- Upper half of a drone's folding arm; one part for all four corners, so 400,000 a year.
- Datum: x 0 on the vertical fold axis, z 0 on the joint with the lower half, in mm.
- Post Ø6.3 on the fold axis. A fixed disc Ø8.3, from z 3.7 to 5.3, holds the arm down. Two 0.7 leads rise beside the post.
- Motor 7 x 16 lying along x, front face at x 33.5, with an O-ring 7 x 0.8 at x 32.2. It loses about 1.3 W in hover; the propeller blows down on the arm.
- Rotor axis at x 41: bush 2.5 x 1.5 from z 3.3, gear Ø8.4 from z 1.25 to 3.1. The propeller begins at z 6.35.
- Lower half: spigot Ø2.8 x 0.5 at x 11.8, where a 1.4 x 5 screw goes down. A 1.2 x 4 screw comes up at x 47.55, head at z −1.6.
- Lift 0.3 N at x 41; falls from 1 m.

Lift bends the root with only 0.3 x 41 = 12 N mm, so the contents set the sizes. A tube of Ø10 leaves 1.5 mm round the motor for wall and cooling air, and a pod of Ø12 covers the gear with about 1 mm and stays under the propeller. It is moulded in ABS, with every opening drawn along z, so the mould needs no slides for them.

The root is a ring of Ø10.8. Its inner ledge lies at z 3.5, which gives the arm 0.2 mm of play under the disc; below the ledge the ring is hollow for the leads.

Six grooves cross the tube. Beside a 4 mm wide saddle that bears on the motor they are open, and five of them let the propeller's air into a 0.45 mm gap round the can. Six slots do the same for the pod. A groove squeezes the O-ring by a quarter, which keeps the motor from turning. The small lug at the tip holds 2.4 mm of its screw, two diameters with the point included.

The part in FreeCAD (millimetres):

```python
"""Upper arm."""

import math
import FreeCAD as App
import Part
from FreeCAD import Vector

WALL = 1.0
DRAFT = 0.7  # ribs, bosses and inner walls
SHORT_SCREW_L = 4
PILOT = 0.8  # pilot hole of a thread-forming screw, as a share of its diameter
O_RING_CORD = 0.8  # thickness of the O-ring round the motor
ARM_L = 41
ROOT_R, ROOT_H = 5.4, 5.4  # radius and half height
NECK_R, NECK_END, TUBE_R, FLARE, POD_R = 5.25, 15, 5, 30, 6
ARM_SCREW_X, LUG_X, LUG_R = 11.8, 47.55, 2.15
LUG_SCREW, LUG_UNDER = 1.2, 1.6  # the screw at the tip goes in from below
GROOVES, GROOVE_X, GROOVE_PITCH, GROOVE_W, GROOVE_DEPTH = 6, 17.5, 2.65, 1.0, 0.55
GROOVE_HALF, SADDLE_HALF = 3.6, 2  # beside the saddle that bears on the motor, the grooves are open and let the rotor's wash in
JACKET_D, CAN_LAND = 7.9, (2, 2.75)  # the air's way round the can, and the lengths at its back and front on which it lies
SLOT_W = 1.3
POD_SLOTS = [((-3.8, 3.9), (-3.8, 7)), ((-0.7, 4), (-0.7, 7)), ((2.9, 2.7), (5.1, 4.8))]  # in plan, from the rotor axis
JOURNAL_D = 6.3
JOURNAL_PLAY = 0.2
RETAINER_Z = 3.7
COUNTERBORE_R = 4.3
CHAMBER_R = 4.35
MOTOR_D = 7
MOTOR_L = 16
MOTOR_X = 33.5
MOTOR_RING_X, MOTOR_RING_SQUEEZE = MOTOR_X - 1.3, 0.25  # an O-ring on the can, squeezed by the arm's halves, holds it against its torque; it seals nothing
BUSH_D, BUSH_L, BUSH_Z = 2.5, 1.5, 3.3


def tan(degrees):
    return math.tan(math.radians(degrees))


def outline(points):
    return Part.makePolygon(points + points[:1])


def block(x0, x1, y0, y1, z0, z1, draft=DRAFT):
    """A block whose sides lean in by the draft on their way from z0 to z1."""
    if not draft:
        return Part.makeBox(x1 - x0, y1 - y0, z1 - z0, Vector(x0, y0, z0))
    by = (z1 - z0) * tan(draft)
    bottom = outline([Vector(x0, y0, z0), Vector(x1, y0, z0), Vector(x1, y1, z0), Vector(x0, y1, z0)])
    top = outline([Vector(x0 + by, y0 + by, z1), Vector(x1 - by, y0 + by, z1), Vector(x1 - by, y1 - by, z1), Vector(x0 + by, y1 - by, z1)])
    return Part.makeLoft([bottom, top], True, True)


def peg(x, y, z0, z1, d, draft=DRAFT):
    """A round boss or core pin of diameter d at z0, which narrows by the draft toward z1."""
    start, way, height = Vector(x, y, z0), Vector(0, 0, math.copysign(1, z1 - z0)), abs(z1 - z0)
    if not draft:
        return Part.makeCylinder(d / 2, height, start, way)
    return Part.makeCone(d / 2, d / 2 - height * tan(draft), height, start, way)


def rod(x, d, length):
    """A cylinder on the arm's axis, from x on."""
    return Part.makeCylinder(d / 2, length, Vector(x, 0, 0), Vector(1, 0, 0))


def turned(points):
    """A profile (radius, z), turned about z."""
    profile = Part.Face(outline([Vector(r, 0, z) for r, z in points]))
    return profile.revolve(Vector(0, 0, 0), Vector(0, 0, 1), 360)


def pilot(x, y, z0, z1, screw):
    """The pilot hole of a thread-forming screw, with its lead-in."""
    r, way = round(PILOT * screw, 1) / 2, math.copysign(1, z1 - z0)
    hole = turned([(0, z0), (r + 0.2, z0), (r, z0 + 0.2 * way), (r - abs(z1 - z0) * tan(0.55), z1), (0, z1)])
    return hole.translated(Vector(x, y, 0))


def round_body(tube, pod, start, end=FLARE):
    """The tube that flares into the pod, from start on."""
    flare_start, flare_end = Vector(end, tube, 0), Vector(ARM_L - 1.5, pod, 0)
    flare = Part.BSplineCurve()
    flare.interpolate(Points=[flare_start, flare_end], InitialTangent=Vector(1, 0, 0), FinalTangent=Vector(1, 0, 0))
    shoulder, tip = Vector(ARM_L, pod, 0), Vector(ARM_L + pod, 0, 0)
    middle = Vector(ARM_L + pod * math.sqrt(0.5), pod * math.sqrt(0.5), 0)
    ball = Part.Arc(shoulder, middle, tip)
    rest = Part.makePolygon([tip, Vector(start, 0, 0), Vector(start, tube, 0), flare_start])
    wire = Part.Wire([flare.toShape(), Part.LineSegment(flare_end, shoulder).toShape(), ball.toShape()] + rest.Edges)
    return Part.Face(wire).revolve(Vector(0, 0, 0), Vector(1, 0, 0), 360)


def neck():
    """Nearly square where it leaves the root, round where it meets the tube."""
    sections = []
    for x, corner in ((0, 0.93), (4, 0.91), (8, 0.84), (12, 0.77), (NECK_END, 0.74)):
        r, lean = NECK_R, tan(1.5)
        points = [Vector(x, r, 0), Vector(x, r * corner, r * corner), Vector(x, 0, r), Vector(x, -r * corner, r * corner), Vector(x, -r, 0)]
        ways = [Vector(0, -lean, 1) * (r * 0.8), Vector(0, -1, 1) * (r * (1.27 - corner)), Vector(0, -r * 0.8, 0), Vector(0, -1, -1) * (r * (1.27 - corner)), Vector(0, -lean, -1) * (r * 0.8)]
        poles = [points[0]]
        for k in range(4):
            poles += [points[k] + ways[k] * (1 / 3), points[k + 1] - ways[k + 1] * (1 / 3)]
        poles.append(points[-1])
        arch = Part.BSplineCurve()
        arch.buildFromPolesMultsKnots(poles, [4, 2, 2, 2, 4], [0, 1, 2, 3, 4], False, 3)
        keel = Part.makePolygon([points[-1], Vector(x, 0, -1), points[0]])  # below the parting plane, cut off later
        sections.append(Part.Wire([arch.toShape()] + keel.Edges))
    return Part.makeLoft(sections, True, False, False, 8)


def slot(a, b, width):
    """The outline of a slot between the centres of its round ends."""
    along = (b - a).normalize() * (width / 2)
    across = Vector(-along.y, along.x, 0)
    return Part.Wire([
        Part.Arc(a + across, a - along, a - across).toShape(),
        Part.LineSegment(a - across, b - across).toShape(),
        Part.Arc(b - across, b + along, b + across).toShape(),
        Part.LineSegment(b + across, a + across).toShape(),
    ])


def pod_slots(start=2.0):
    """Six slots, drawn out along z."""
    slots = []
    for (x0, y0), (x1, y1) in POD_SLOTS:
        for s in (-1, 1):
            profile = slot(Vector(ARM_L + x0, s * y0, start), Vector(ARM_L + x1, s * y1, start), SLOT_W)
            slots.append(Part.Face(profile).extrude(Vector(0, 0, 6)))
    return slots


def arm_half():
    """What both halves share: root, neck, motor seat, pod and bush seat."""
    half = block(-10, 60, -10, 10, 0, 10, 0)
    chamber = RETAINER_Z - 1.3
    mouth = BUSH_Z
    pod = round_body(MOTOR_D / 2 + 0.4, POD_R - WALL, MOTOR_X + 1.2, MOTOR_X + 1.4).cut(peg(ARM_L, 0, 7, mouth, BUSH_D + 1.9, 0))
    pod = pod.common(block(0, ARM_L + 4.45, -10, 10, 0, 8))  # the wall behind the lug
    floor, r = mouth + BUSH_L, BUSH_D / 2 - 0.02
    arm = peg(0, 0, 0, ROOT_H, 2 * ROOT_R)
    arm = arm.fuse(neck().common(half))
    arm = arm.fuse(round_body(TUBE_R, POD_R, NECK_END).common(half)).removeSplitter()
    arm = arm.cut(peg(0, 0, 0, chamber, 2 * CHAMBER_R))
    arm = arm.cut(rod(5.5, 8.2, NECK_END - 5.5))
    arm = arm.cut(rod(2, 4.6, MOTOR_X - MOTOR_L))
    arm = arm.cut(rod(MOTOR_X - MOTOR_L - 0.15, MOTOR_D + 0.04, MOTOR_L + 0.25))  # seat of a 7 x 16 can
    arm = arm.cut(rod(MOTOR_RING_X - 0.5, MOTOR_D + 2 * O_RING_CORD * (1 - MOTOR_RING_SQUEEZE), 1))  # groove of a 7 x 0.8 O-ring
    arm = arm.cut(rod(MOTOR_X - 1, 3.8, 3))
    arm = arm.cut(pod)
    bush = turned([(0, mouth), (r + 0.3, mouth), (r, mouth + 0.3), (r, floor), (0.9, floor), (0.9, 7), (0, 7)])
    arm = arm.cut(bush.translated(Vector(ARM_L, 0, 0)))
    return arm.cut(pod_slots())


def groove_places():
    return [GROOVE_X + k * GROOVE_PITCH for k in range(GROOVES)]


def grooves():
    """Six grooves across the top of the tube."""
    rings = [rod(x - GROOVE_W / 2, 2 * TUBE_R + 2, GROOVE_W) for x in groove_places()]
    core = rod(NECK_END, 2 * (TUBE_R - GROOVE_DEPTH), 20)
    return [ring.cut(core).common(block(0, 40, -GROOVE_HALF, GROOVE_HALF, 2.9, 8, 0)) for ring in rings]


def motor_vents():
    """The open ends of the grooves above the motor."""
    sides = ((-GROOVE_HALF, -SADDLE_HALF), (SADDLE_HALF, GROOVE_HALF))
    return [block(x - GROOVE_W / 2, x + GROOVE_W / 2, y0, y1, 1.2, 8, 0) for x in groove_places() for y0, y1 in sides]


def jacket():
    back, front = CAN_LAND
    return rod(MOTOR_X - MOTOR_L + back, JACKET_D, MOTOR_L - back - front)


def lug(height, r):
    ear = peg(LUG_X, 0, 0, height, 2 * r)
    return ear.makeFillet(0.5, [e for e in ear.Edges if abs(e.CenterOfMass.z - height) < 0.01])


bore, ledge = JOURNAL_D + JOURNAL_PLAY, RETAINER_Z - JOURNAL_PLAY
arm = arm_half()
arm = arm.fuse(peg(ARM_SCREW_X, 0, 5, 0, 4.9).common(rod(0, 9.3, NECK_END)))
arm = arm.fuse(lug(3.4, LUG_R - 0.4)).removeSplitter()
arm = arm.cut(jacket().cut(block(0, 40, -SADDLE_HALF, SADDLE_HALF, 2, 8, 0)))
arm = arm.cut(grooves())
arm = arm.cut(motor_vents())
arm = arm.cut(turned([(0, 0), (bore / 2 + 0.3, 0), (bore / 2 + 0.3, RETAINER_Z - 1.3), (bore / 2, RETAINER_Z - 1), (bore / 2, ledge), (COUNTERBORE_R, ledge), (COUNTERBORE_R, ROOT_H - 0.4), (COUNTERBORE_R + 0.3, ROOT_H), (0, ROOT_H)]))
screw_hole = turned([(0, 0), (1.6, 0), (1.45, 0.2), (1.45, 0.5), (0.8, 0.5), (0.8, 1.5), (1.45, 1.5), (1.5, 6), (0, 6)])
arm = arm.cut(screw_hole.translated(Vector(ARM_SCREW_X, 0, 0)))
arm = arm.cut(pilot(LUG_X, 0, 0, SHORT_SCREW_L - LUG_UNDER + 0.5, LUG_SCREW))

result = arm.removeSplitter()
Part.show(result)
```
